The outermost winding of a power transformer needs a cover that protects its enamelled wire during assembly and lets impregnating resin through to the turns. The winding measures 46.2 mm sideways and 57 mm forward from the coil's axis, with bulging ends and 21 mm corners, between flanges 69.6 mm apart. Insulating films stand 49.45 mm to each side of the axis, and the coil has to slide between the core's legs with them in place. The part is needed 8,000 times a year and sees the heat of the winding, up to 130 °C.

Resin has to get in, so a closed film or a moulded shell is out. I choose insulating paper of class B, which soaks up the resin and bonds to the winding when it is baked. It comes from the roll and is wound on while the coil is still on the winding machine, so it needs no tool of its own and follows the bulges and the 21 mm corners.

The wrap is as wide as the space between the flanges, 69.6 mm, and so covers the end turns and the margins beside them too. It builds up to 0.4 mm. The coil then reaches 46.6 mm to each side, which leaves 2.85 mm to the films. A winding that comes out somewhat fat still goes into the core.

The part in OpenSCAD (millimetres):

```openscad
// Outer wrap.

$fn = 180;

BOBBIN_H = 74;
FLANGE_T = 2.2;
PRIMARY = [46.2, 57, 4.5, 21];  // x, y, bulge, corner radius
WRAP_T = 0.4;
COIL_H = BOBBIN_H - 2 * FLANGE_T;

height = COIL_H;

function arc(centre, r, from, to, steps, first = 0, last = 0) =
    [for (i = [first : steps - last])
        let (a = from + (to - from) * i / steps)
        centre + r * [cos(a), sin(a)]];

// Outline of a winding: flat in the windows, bulging outside them.
module bulged(size, grow = 0) {
    x = size[0];
    y = size[1];
    bulge = size[2];
    radius = size[3];

    bulge_r = (x * x + bulge * bulge) / (2 * bulge);
    bulge_y = y - bulge_r;
    corner_x = x - radius;
    corner_y = bulge_y + sqrt(pow(bulge_r - radius, 2) - pow(corner_x, 2));
    tangent = acos(corner_x / (bulge_r - radius));  // where corner and bulge meet
    steps = ceil($fn / 4);

    half = concat(
        arc([corner_x, corner_y], radius + grow, 0, tangent, steps),
        arc([0, bulge_y], bulge_r + grow, tangent, 180 - tangent, steps, first = 1, last = 1),
        arc([-corner_x, corner_y], radius + grow, 180 - tangent, 180, steps)
    );
    polygon(concat(half, [for (p = half) -p]));
}

linear_extrude(height = height, center = true)
    difference() {
        bulged(PRIMARY, WRAP_T);
        bulged(PRIMARY);
    }
```
